This wheel drives a 22 kg robotic mower through mud and wet grass, passing 15 N m at peak and up to 110 N of weight from a steel hub to a rubber tyre. Measured outward from the wheel's inner face, the hub is a hexagon 28.6 mm across flats that reaches from 2 to 26 mm, and an M8 screw with a 30 mm washer holds the wheel on from outside. The tyre, 55 mm wide, is stretched on from the inner side; its bore is 219.8 mm, with ten grooves, 3.6 mm wide at the outer edge and 2.6 mm at the inner, that reach a radius of 114.1 mm and a step to 229.4 mm at each edge, 3.2 mm wide inside and 2 mm outside, and 4,000 wheels are needed a year.

Peak torque would press the hexagon's corners with 15,000 / (2 × 24 × 8.25²) = 4.6 MPa if they bore along their whole length. The socket's draft of 0.5° makes them bear mainly near its closed end: over 6 mm there, it is 15,000 / (2 × 6 × 8.25²) = 18 MPa. Glass-filled polypropylene, with a strength of about 70 MPa, bears that too, so I mould the wheel in one piece. The socket has a 3.4 mm wall, which draft thins to 3 mm at the mouth, and ends in a 4 mm web under the washer.

Five spokes join it to the rim. They are channels with walls of about 3 mm, hollow from the inner face, so that the moulding has no thick lumps. Their edges on the outer face are rounded by 6 mm.

The rim is 223 mm across, which stretches the tyre by 1.5 %. Ten keys fill its grooves and share the torque: 15 N m at 113 mm radius is 13 N a key. A lip at the outer edge stops the tyre, and two barbed arcs, 3 mm wide, keep it from walking off inward. Their sloping fronts let it slip on. The seat behind them needs two slides in the mould; the rest draws along the axle.

CAD program (build123d, mm):

```python
"""Drive wheel."""

import functools
import math
from build123d import *

TYRE_W = 55
WALL = 3
DRAFT = 1
HUB_AF = 28.575
HUB_L = 24
HUB_Z = 2
SPOKES = 5
RIM_R = 111.5
LIP_R = 114.5
WHEEL_FACE = [(14, 45), (70, 53), (108, 50)]  # r, z on the arc of its face
POCKET_FLOOR, WINDOW_R, WHEEL_WEB, HUB_RECESS, RIM_KEYS, SPOKE_ROUND = 23, 77, 4, 37, 10, 6
BARB_R, BARB_T, BARB_W = 114, 3, 110  # two arcs on the rim's inner edge, over which the tyre is stretched, keep it from walking off
UP = (0, 0, 1)


def tan(degrees):
    return math.tan(math.radians(degrees))


def mitres(line):
    """For each corner of an open line, the step that moves its stretches 1 to their left."""
    left = [((p[1] - q[1]) / math.dist(p, q), (q[0] - p[0]) / math.dist(p, q)) for p, q in zip(line, line[1:])]
    return [((a[0] + b[0]) / (k := 1 + a[0] * b[0] + a[1] * b[1]), (a[1] + b[1]) / k) for a, b in zip([left[0], *left], [*left, left[-1]])]


def inset(line, w):
    return [(x + w * dx, y + w * dy) for (x, y), (dx, dy) in zip(line, mitres(line))]


def shrunk(corners, w):
    """A closed outline, listed clockwise, drawn in by w."""
    return inset([corners[-1], *corners, corners[0]], -w)[1:-1]


def lofted(*wires):
    return Solid.make_loft(list(wires), ruled=True)


def outline(plane, corners, radius=0):
    """A closed outline on a plane, with one corner radius, or one for each corner."""
    radii = radius if isinstance(radius, (list, tuple)) else [radius] * len(corners)
    face = Face(Wire.make_polygon([(*p, 0) for p in corners]))
    for p, r in zip(corners, radii):
        if r:
            face = face.fillet_2d(r, [face.vertices().sort_by_distance((*p, 0))[0]])
    return plane * face.outer_wire()


def level(z):
    return Plane.XY.offset(z)


def both(shape):
    return [shape, shape.mirror(Plane.YZ)]


def circle_of(r, count, start=0):
    return [(r * math.cos(a), r * math.sin(a)) for a in (math.radians(start + 360 * k / count) for k in range(count))]


def cone(at, d, length, way=UP, draft=DRAFT):
    """A round boss or core pin, d across at its start; it narrows along way, or widens if the draft is negative."""
    return Solid.make_cone(d / 2, d / 2 - length * tan(draft), length, Plane(at, z_dir=way))


def rod(at, d, length, way=UP):
    return Solid.make_cylinder(d / 2, length, Plane(at, z_dir=way))


def block(x0, x1, y0, y1, z0, z1):
    return Solid.make_box(x1 - x0, y1 - y0, z1 - z0, Plane((x0, y0, z0)))


def rib(a, b, z0, z1, t=2.2, draft=0.6):
    """A drafted rib from a to b (x, y), t thick at its root z0."""
    length, way = math.dist(a, b), (b[0] - a[0], b[1] - a[1], 0)
    return lofted(*[outline(Plane((*a, z), x_dir=way, z_dir=UP), [(g, g - t / 2), (g, t / 2 - g), (length - g, t / 2 - g), (length - g, g - t / 2)])
                    for z, g in ((z0, 0), (z1, abs(z1 - z0) * tan(draft)))])


def turned(*profile):
    """A solid of revolution about z through the corners (r, z)."""
    return Solid.revolve(Face(outline(Plane.XZ, profile)), 360, Axis.Z)


def hexagon(flats, z0, z1, draft=0.0):
    return lofted(*[outline(level(z), circle_of((flats / 2 - abs(z - z0) * tan(draft)) / math.cos(math.pi / 6), 6)) for z in (z0, z1)])


def wheel_pockets(w):
    """The five hollows between the spokes."""
    def wedge(z, apex, r):
        return outline(level(z), shrunk([(apex, 0), (150, (150 - apex) * tan(35)), (150, (apex - 150) * tan(35))], -w), (r + w, 0, 0))

    pocket = lofted(wedge(POCKET_FLOOR - w, 41, 13), wedge(TYRE_W + 5, 18, 15)) & cone((0, 0, 0), 2 * (RIM_R - 3.7 + w), 70, UP, -0.7)
    return [pocket.rotate(Axis.Z, 360 * (k + 0.5) / SPOKES) for k in range(SPOKES)]


def wheel_body(w=0.0):
    face = [(r, z - w) for r, z in WHEEL_FACE[:-1]] + [(RIM_R - 0.2 - 1.15 * w if w else RIM_R - 2, WHEEL_FACE[-1][1] - w)]
    rim = [(RIM_R + 0.35 - 1.15 * w, -1), (0, -1)] if w else [(RIM_R - 1, TYRE_W + 1), (LIP_R - 0.1, TYRE_W + 1), (LIP_R, TYRE_W - 2), (RIM_R + 0.5, TYRE_W - 2), (RIM_R, 0), (0, 0)]
    with BuildPart() as body:
        with BuildSketch(Plane.XZ):
            with BuildLine():
                ThreePointArc(*face)
                Polyline(face[-1], *rim, (0, face[0][1]), face[0])
            make_face()
        revolve()
        add([*wheel_pockets(w), cone((0, 0, HUB_Z + HUB_L + WHEEL_WEB * (1 - w / WALL)), HUB_RECESS + 2 * w, 40, UP, -3)], mode=Mode.SUBTRACT)
        if not w:
            spokes = body.faces().filter_by(GeomType.REVOLUTION).sort_by(SortBy.AREA)[-1]
            fillet([edge for edge in spokes.edges() if HUB_RECESS * 0.6 < math.hypot((edge @ 0.5).X, (edge @ 0.5).Y) < RIM_R - 8], SPOKE_ROUND)
    return body.part


def rim_keys(root, grow=0.0):
    return [rib((root, 0), (RIM_R + 2.5 + grow, 0), TYRE_W - 2, -grow, 3.4 + 2 * grow).rotate(Axis.Z, 360 * k / RIM_KEYS) for k in range(RIM_KEYS)]


@functools.cache
def make_drive_wheel():
    web = HUB_Z + HUB_L
    with BuildPart() as wheel:
        add(wheel_body())
        spokes = [rib((0, 0), at, TYRE_W - 3, POCKET_FLOOR - WALL) for at in circle_of(52, SPOKES, 180 / SPOKES)]
        add(wheel_body(WALL).cut(hexagon(HUB_AF + 7, web + 1, HUB_Z, 0.6), *spokes), mode=Mode.SUBTRACT)
        add(rim_keys(RIM_R - 1))
        barb = turned((RIM_R - 1, 0), (RIM_R + 0.5, 0), (BARB_R, BARB_T - 1), (BARB_R, BARB_T), (RIM_R - 1, BARB_T))
        add(both(barb & block(0, LIP_R, -BARB_W / 2, BARB_W / 2, 0, BARB_T)))
        with BuildSketch(level(POCKET_FLOOR - WALL)):
            with PolarLocations(0, SPOKES, 180 / SPOKES):
                Polygon((43, 0), (150, -107 * tan(35)), (150, 107 * tan(35)), align=None)
            Circle(RIM_R - 5, mode=Mode.INTERSECT)
            Circle(WINDOW_R, mode=Mode.SUBTRACT)
            with Locations(*[at for turn in (-9, 0, 9) for at in circle_of(WINDOW_R - 10, SPOKES, 180 / SPOKES + turn)]):
                Circle(1.6)
        extrude(amount=WALL, mode=Mode.SUBTRACT)
        add([hexagon(HUB_AF + 0.1, web, 0, -0.5), rod((0, 0, web), 8.6, WHEEL_WEB)], mode=Mode.SUBTRACT)
    return wheel.part


result = make_drive_wheel()
```
